- Top of a sample drawer: it surrounds the filter glass on which gels are photographed and cut, and keeps spills out of the UV lamp below.
- Datum: centre of the glass, 190 mm square, which is bonded underneath. Gels measure up to 120 × 120 mm, and a knife needs room round them.
- Drawer walls, outer faces: 144.9 mm to each side, 121.5 mm ahead, 110 mm behind. Foam lies on their rims.
- Ahead of the front wall, a 5 mm slot takes a shield's feet and must stay open.
- A magnet in one foot, above the top, has to work a reed switch stuck underneath.
- Two rails, 200 mm long, join it from below along the sides and hold it down.
- A 20 N hand may lean anywhere. Between the glass and the side walls, 48 mm are unsupported.
- Running buffer, water, 70% ethanol.
- 800 a year.

Buffer must find no way down, so the top is one flat plate without a single screw hole. The rails that hold it are spot-welded underneath.

At 291.8 × 232.5 mm it laps 1 mm over the side and rear walls, and drips fall outside them. At the front it ends flush with the wall, which keeps the shield's slot open. The window is 176 mm square: it leaves (176 − 120) / 2 = 28 mm round the largest gel for the knife, and a 7 mm lap on the glass for the bond.

The material is 304 stainless, 1.5 mm thick and brushed. It stands buffer and ethanol without a coating that a knife could scratch, and it is practically non-magnetic, so the shield's magnet acts through it. Plain steel would draw off the field.

A 20 N hand in the middle of the unsupported 48 mm, on a strip equally wide, gives 20 × 48 / 4 / (48 × 1.5² / 6) = 13 MPa. The blank is laser-cut.

CAD program (CadQuery, mm):

```python
"""Glass frame. Origin: middle of the plate's underside, 5.25 mm ahead of the centre of the glass; the front looks to -Y."""

import cadquery as cq

T = 1.5
BOX_X = 158
AXIS_Y = 138  # the optical axis, over the middle of the glass
SLIDE_W = 13.1
DRAWER_X = BOX_X - SLIDE_W
DRAWER_Y = (11.5, 248)
SLOT = 5  # between the drawer's front and its box: it takes the shield's tongues, and is open below
EAVE = 1
DRAWER_TOP = (2 * (DRAWER_X + EAVE), DRAWER_Y[1] + EAVE - DRAWER_Y[0] - SLOT)
WINDOW = 176
TOP_Y = DRAWER_Y[0] + SLOT + DRAWER_TOP[1] / 2


def plate(w, h, t, r):
    return cq.Workplane("XY").rect(w, h).extrude(t).edges("|Z").fillet(r)


window = plate(WINDOW, WINDOW, T, 2).translate((0, AXIS_Y - TOP_Y, 0))
frame = plate(*DRAWER_TOP, T, 1).cut(window)

result = frame
```
